- Holds the end cap of a cover to the side plate of a small rail carriage, at each of four corners.
- Datum: the post's mid-height, and the corner where the plate's flat face meets the plane of the cap's seat, at right angles.
- Plate: two M4 screws at heights ±14, 7.5 mm from the cap's seat. They reach 6 mm past the plate's face.
- Cap: two M4 screws at heights ±28, 7.5 mm from the plate's face, reaching 7.5 mm past the seat.
- Free height: from -44 to +46 mm.
- Worst load: a hand pressing down with 150 N on the cover, 77 mm out from the plate.
- Humid greenhouse air. 240 are needed a year, and left and right corners should not need different parts.

Two faces at right angles, each with two threads 7.5 mm from the other face: a 15 mm square bar puts every thread on its centre line. So the post is sawn from 6061-T6 bar, drilled and tapped, with no milling.

The hand's load is 150 N x 77 mm = 11.6 N m. Over plate screws 28 mm apart that is about 410 N of pull on one M4, which 6 mm of aluminium thread carries easily.

The length is 72 mm, which leaves 8 mm beyond the outer threads and stays inside the free height. The two pairs of holes cross at different heights, 14 mm apart, so they never meet.

All four holes run right through. Drilling needs no depth stop, and the pattern is the same from either side and either way up. One part therefore fits all four corners.

The model, in CadQuery:

```python
"""Cap post.

The origin is the bar's centre: the cap's seat lies at x = 7.5, the plate's face at y = 7.5, and z = 0 is mid-height.
CAP_FIX_Z, POST_Z and POST_SCREW_Z are heights on the whole carriage; taking off POST_Z brings them to mid-height.
"""

import cadquery as cq

CAP_FIX_Z = (339, 395)
BAR = 15  # square stock
POST_L = 72
POST_Z = sum(CAP_FIX_Z) / 2
POST_SCREW_Z = (POST_Z - 14, POST_Z + 14)

post = (
    cq.Workplane("XY")
    .box(BAR, BAR, POST_L)
    .copyWorkplane(cq.Workplane("YZ", origin=(BAR / 2, 0, 0)))
    .pushPoints([(0, z - POST_Z) for z in CAP_FIX_Z])
    .hole(4)
    .copyWorkplane(cq.Workplane("ZX", origin=(0, BAR / 2, 0)))
    .pushPoints([(z - POST_Z, 0) for z in POST_SCREW_Z])
    .hole(4)
)

result = post
```
